Each folding propeller blade swings on a hollow pivot, which is yours to design.

Start from the top face of the lower plate. On it lie a 1 mm slip washer, the blade's eye (16 mm high, bore 14 mm), another 1 mm washer, and then the upper plate. Both plates are 4 mm thick with an 11 mm hole. An M8 screw passes through everything and clamps it. The blade must still swing freely by hand when the screw is fully tight, with 0.1 mm of play in height.

At 2,300 rpm a 310 g blade, its centre of mass about 290 mm from the rotor's axis, pulls outward with some 5.2 kN. The screw must not carry that in shear. Rain and pesticide reach the pivot. We need 3,200 a year.

Washers and eye add up to 18 mm. I make the sleeve 18.1 mm between its shoulders, so the plates clamp on the sleeve and the blade keeps its 0.1 mm of play however tight the screw is.

The pull goes into the plates through a spigot at each end, 10.96 mm in the 11 mm holes. Each takes 2.6 kN. Over the spigot's ring of 41 mm² that is 63 MPa in shear, and on the 3.1 mm of length behind its end chamfer about 77 MPa of bearing pressure. The 8.2 mm bore keeps the M8 screw out of it. The spigots are 3.5 mm long in plates of 4 mm, so the screw's head bears on the plate and not on the sleeve.

Outside it is 13.9 mm, a running fit in the eye. It is turned from 303 stainless bar, which cuts freely, and passivated. Both ends are alike, so it can't be fitted upside down.

CAD program (FreeCAD, mm):

```python
"""Pivot sleeve."""

import FreeCAD as App
import Part
from FreeCAD import Vector

CAP_TOP = 83
HOLDER_T = 4
EYE_H = 16
EYE_BORE = 14
SLIP_WASHER = 1
EYE_PLAY = 0.1
SPIGOT_D = 11
SPIGOT_L = 3.5
HOLDER_TOP = CAP_TOP + HOLDER_T
STRAP_LOW = HOLDER_TOP + 2 * SLIP_WASHER + EYE_H + EYE_PLAY


def turned(profile):
    """A solid of revolution about z, from corners (radius, z)."""
    points = [Vector(r, 0, z) for r, z in profile]
    face = Part.Face(Part.makePolygon(points + points[:1]))
    return Part.makeSolid(face.revolve(Vector(0, 0, 0), Vector(0, 0, 1), 360))


SLEEVE_OUT, SLEEVE_BORE = EYE_BORE - 0.1, 8.2


def pivot_profile():
    """From the upper spigot's end along the outside to the lower one's."""
    r, spigot, top = SLEEVE_OUT / 2, SPIGOT_D / 2 - 0.02, STRAP_LOW - HOLDER_TOP
    upper = [(spigot - 0.4, top + SPIGOT_L), (spigot, top + SPIGOT_L - 0.4), (spigot, top), (r - 0.3, top), (r, top - 0.3)]
    return upper + [(x, top - z) for x, z in reversed(upper)]


profile = pivot_profile()

result = turned([(SLEEVE_BORE / 2, profile[0][1]), *profile, (SLEEVE_BORE / 2, profile[-1][1])])
Part.show(result)
```
